- Job: join the first wheel of a reduction gear to its second stage, turning freely on a fixed axle.
- Axle: hardened and ground, 4 mm.
- Datum: the front of the motor plate, which the axle stands on. The next gear on the axle begins 11.3 mm from it.
- Carried wheel: brass, bore 6 mm, 3 mm wide, lying 2.7 to 5.7 mm from the plate.
- Driven wheel: hardened steel, module 0.5, 46 teeth, 20 degrees, shift −0.4, 15 mm from the axle, lying 6.9 to 10.4 mm from the plate.
- One motor screw's head stands 2 mm out of the plate under the carried wheel.
- 0.24 N m at worst, for two seconds; about 1,230 rpm.
- Greased once, at assembly. 4,000 a year.

The pair has 2 × 15 / 0.5 = 60 teeth, so the pinion gets 14, shifted by +0.4 against undercut. Its root diameter is 6.15 mm. A separate bush 5 mm outside would leave under 0.6 mm of metal there, so I make the whole pinion of phosphor bronze and let it run straight on the axle with a 4.03 mm bore. That leaves 1.06 mm.

The teeth take it: 0.24 N m / 3.5 mm is 69 N, about 140 MPa at the root.

The brass wheel is pressed on a spigot knurled to 6.06 mm, still below the roots, so the hob runs out over it. Pressing closes the bore a little, so the bore is relieved to 4.2 mm for 3.2 mm of length there. The spigot runs 2.5 mm past the wheel and meets the plate first, which keeps the wheel off the screw head.

The part in CadQuery (millimetres):

```python
"""Second pinion.

z = 0 is the toothed end, 11.2 mm in front of the motor plate; +Z points to the plate.
"""

import math
import cadquery as cq

KNURL_BITE, RUN, LEAD_IN = 0.06, 0.03, 0.3
MAIN_AXLE_D = 4
PRESSURE_ANGLE, SHIFT, THINNING, LEAST_THINNING = 20, 0.4, 0.08, 0.04
FIRST_WHEEL_BORE = 6
MODULE, TEETH, WIDTH, BORE = 0.5, 14, 5.5, MAIN_AXLE_D + RUN
SECOND_SPIGOT = 5.5
FIRST_SEAT_D = FIRST_WHEEL_BORE + KNURL_BITE
RELIEF_D, RELIEF_L = 4.2, 3.2


def polar(radius, angle):
    return radius * math.cos(angle), radius * math.sin(angle)


def tooth_outline():
    """Involute teeth, thinned for backlash, with one tooth on +X."""
    pressure = math.radians(PRESSURE_ANGLE)
    pitch_r, tip_r = MODULE * TEETH / 2, MODULE * (TEETH + 2 + 2 * SHIFT) / 2
    base_r, root_r = pitch_r * math.cos(pressure), tip_r - 2.25 * MODULE
    thinning = max(THINNING * MODULE, LEAST_THINNING)
    thickness = MODULE * (math.pi / 2 + 2 * SHIFT * math.tan(pressure)) - thinning

    def half_angle(radius):
        roll = math.acos(min(base_r / radius, 1))
        return thickness / (2 * pitch_r) + math.tan(pressure) - pressure - math.tan(roll) + roll

    radii = [root_r + (tip_r - root_r) * step / 6 for step in range(7)]
    pitch = 2 * math.pi / TEETH
    outline = cq.Workplane("XY").moveTo(*polar(root_r, -half_angle(root_r)))
    for tooth in range(TEETH):
        rising = [polar(r, tooth * pitch - half_angle(r)) for r in radii]
        falling = [polar(r, tooth * pitch + half_angle(r)) for r in reversed(radii)]
        outline = (
            outline.spline(rising[1:], includeCurrent=True)
            .lineTo(*falling[0])
            .spline(falling[1:], includeCurrent=True)
            .lineTo(*polar(root_r, (tooth + 1) * pitch - half_angle(root_r)))
        )
    return outline.close()


# The bore's lead-in is at the top.
pinion = (
    tooth_outline()
    .extrude(WIDTH)
    .faces(">Z")
    .workplane()
    .circle(FIRST_SEAT_D / 2)
    .extrude(SECOND_SPIGOT)
    .faces(">Z")
    .edges()
    .chamfer(LEAD_IN)
    .faces(">Z")
    .workplane()
    .cskHole(BORE, BORE + 2 * LEAD_IN, 90)
)

# The bore is relieved where the wheel's press fit closes it.
relief = cq.Workplane("XY", origin=(0, 0, WIDTH)).circle(RELIEF_D / 2).extrude(RELIEF_L)

result = pinion.cut(relief)
```
